Seven short pillars hold a payload plate above a robot's lid. Design the pillar; we need 280 a year.

Take the lid's upper face as zero. At each pillar an M4 stud, fixed in the lid, stands 8 mm up. The plate is 3 mm thick, and a countersunk M4 x 10 screw comes down through it, flush with the top. Crews bolt their kit through slots in the plate, so at least 18 mm must stay clear beneath it for bolt ends and nuts.

The plate carries 20 kg and the robot takes 3 g knocks, 590 N in all; kit over a corner can put most of that on one pillar. It stands out in the rain, and the plate comes off now and then with nothing but a hex key.

The pillar is 21 mm high, which gives the 18 mm with a little over. It is a plain 10 mm round bar of 6061 aluminium, turned in a collet; that resists rain without coating, and at this load strength isn't the question: even 590 N on the 53 mm² of its end face is only 11 MPa.

A 3.3 mm hole goes right through and is tapped M4 from both ends, 9.5 mm deep. The stud takes 8 mm of the lower thread and the screw 7 mm of the upper, so both seat before they run out of thread, and they stay 6 mm apart.

Both ends are the same, so it can't be fitted upside down. The thread mouths are countersunk, which helps the stud and the screw to start and keeps a raised first thread from holding the end off its seat.

A hex key has to be enough to take the plate off. On a dry stud nothing holds a round bar still, so a tight screw could turn the pillar up its stud, against the plate, instead of coming out; flats would be no help to a crew without a spanner. So each pillar is fixed on its stud with high-strength thread locker, which cures before the plate goes on, and the plate's screws get medium strength at most. Put the locker on the stud, not in the hole, to keep it out of the upper thread. A pillar that has to be replaced must then be heated before it comes off.

The part in CadQuery (millimetres):

```python
"""Post."""

import cadquery as cq

TAP_DRILL = {4: 3.3, 5: 4.2, 6: 5}
POST_D, POST_H, POST_TAP = 10, 21, 9.5

post = (
    cq.Workplane("XY")
    .circle(POST_D / 2)
    .extrude(POST_H)
    .faces("<Z or >Z")
    .edges()
    .chamfer(0.3)
    .faces(">Z")
    .workplane()
    .hole(TAP_DRILL[4])
)
for end in (">Z", "<Z"):
    post = post.faces(end).workplane().cskHole(4, 2 * 2.3, 90, POST_TAP)  # M4; high-strength thread locker on the stud, medium at most on the plate's screw

result = post
```
